Inside a shut-off valve, this piece carries the closing force from an aluminium rod to a thin metal diaphragm. Heights are from the bonnet's clamping face. The bonnet guides it in a 10 mm bore that runs from 1.0 to 16.8 mm. When shut, the rod's 5.08 mm end, chamfered by 0.2 mm to a flat 4.68 mm across, stands at about 8.0 mm, and the diaphragm's upper side lies at 0.1 mm on a circle 6.2 mm across, over the seat's crest. The force reaches 260 N and the travel is 0.5 mm, repeated a million times without grease. The rod's height varies by up to 0.2 mm either way from valve to valve, and this part has to make that good. 5,000 valves are built a year.

The force should land on the 6.2 mm crest circle without denting the diaphragm, so the lower end is a polished crown of 50 mm radius. From centre to crest circle it rises 3.1² / (2 × 50) = 0.1 mm, a gentle curve for the foil to follow.

Running dry on steel and aluminium calls for a hard surface. I turn the button from 17-4PH, age harden it, and grind it to 9.92 mm for 0.08 mm of play in the bore. The top is flat; against the rod's end 260 N gives about 15 MPa.

The nominal length is 8 mm. Lengths from 7.8 to 8.2 mm in 0.05 mm steps take up the variation: the fitter gauges each valve and picks one. Edges are broken by 0.3 mm so they do not score the bore.

CAD program (CadQuery, mm):

```python
"""Button."""

import cadquery as cq

BREAK = 0.3  # chamfer on plain edges
PLAY = 0.08  # on the diameter of steel pieces that slide or spigot
BUTTON_D, BUTTON_H, BUTTON_R = 10, 8, 50  # the middle one of lengths in steps of 0.05, which set the stroke

d = BUTTON_D - PLAY
crown = cq.Workplane("XY", origin=(0, 0, BUTTON_R)).sphere(BUTTON_R)
button = (
    cq.Workplane("XY")
    .circle(d / 2)
    .extrude(BUTTON_H)
    .intersect(crown)
    .faces("%CYLINDER")
    .edges("%CIRCLE")
    .chamfer(BREAK)
)

result = button
```
